A palletizer's wrist is a bracket of two upright steel plates, with a gearbox hanging between them that turns the gripper. This part joins the plates at the bottom and holds the gearbox.

Datum: the gearbox axis and the face on which its flange bears from below. x runs toward the arm.
- Side plates: inner faces at ±67 mm across, feet from x = −76 to 68 mm, ending level with the datum face.
- An upright 6 mm web stands on top at the front, from x = −76.
- Gearbox: 120 mm body rising through the part, and a 148 mm flange, 8 mm thick, below. Six M6 x 25 screws from below on a 134 mm circle at 0, 45, 135, 180, 225 and 315°.
- Loads: 400 N m of torque and 6 kN hanging, both at peak.
- The gearbox must stand square to the finished bracket.

60 wrists are built in a year.

The gearbox body is 120 mm wide and the plates are 134 apart, so only 7 mm of metal remains on each side of the bore. That is why the screws avoid those two places. The side plates, welded along these edges, back the thin parts up.

Fore and aft there is room, and I let the part run from −76 to 78 mm. The end screws at ±67 mm then have 9 and 11 mm to the edge, measured from their centres.

The thickness is 20 mm. The M6 screws pass 8 mm of flange and have 17 mm left, so all of it finds thread. Peak torque puts 400/(6 × 0.067) = 1.0 kN across each screw if friction is ignored, and the hanging load adds 1 kN of pull.

It is a laser-cut rectangle of S235, welded to both side plates. The gearbox's seat is milled after welding, because the welds along both sides would otherwise leave it bowed and the gripper out of level. The flange reaches 7 mm under each side plate, so the same cut takes in the plates' feet and any weld that stands proud there. It takes up to 1 mm, and the 19 mm left still holds the screws' 17 mm. The bore and the threads are cut after welding too, in the same set-up: the gearbox body has only 0.1 mm of play in its bore, and the welds could pull an earlier bore further out of round than that.

The model, in build123d:

```python
"""Wrist floor."""

import math
from build123d import *

WRIST_IN = 67
WRIST_FLOOR_T = 20
WRIST_FLOOR_X = (-76, 78)
PLANET_D = 120
PLANET_PCD = 134
PLANET_ANGLES = (0, 45, 135, 180, 225, 315)
ADD, CUT = Mode.ADD, Mode.SUBTRACT
LOW = (Align.CENTER, Align.CENTER, Align.MIN)


def sin(angle):
    return math.sin(math.radians(angle))


def cos(angle):
    return math.cos(math.radians(angle))


def on_circle(pcd, count, start=0):
    """Points on a pitch circle: so many, evenly spaced, or at the angles given."""
    angles = [start + 360 * k / count for k in range(count)] if isinstance(count, int) else count
    return [(pcd / 2 * cos(a), pcd / 2 * sin(a)) for a in angles]


def disc(d, z0, z1, at=((0, 0),), mode=ADD):
    with Locations(*[(x, y, min(z0, z1)) for x, y in at]):
        Cylinder(d / 2, abs(z1 - z0), align=LOW, mode=mode)


def holes(d, z0, z1, at=((0, 0),)):
    disc(d, z0, z1, at, CUT)


def block(x, y, z, mode=ADD):
    with Locations((sum(x) / 2, sum(y) / 2, sum(z) / 2)):
        Box(abs(x[1] - x[0]), abs(y[1] - y[0]), abs(z[1] - z[0]), mode=mode)


PLANET_BOLTS = on_circle(PLANET_PCD, PLANET_ANGLES)

with BuildPart() as part:
    block(WRIST_FLOOR_X, (-WRIST_IN, WRIST_IN), (0, WRIST_FLOOR_T))
    holes(PLANET_D + 0.1, 0, WRIST_FLOOR_T)
    holes(6, 0, WRIST_FLOOR_T, PLANET_BOLTS)

result = part.part
```
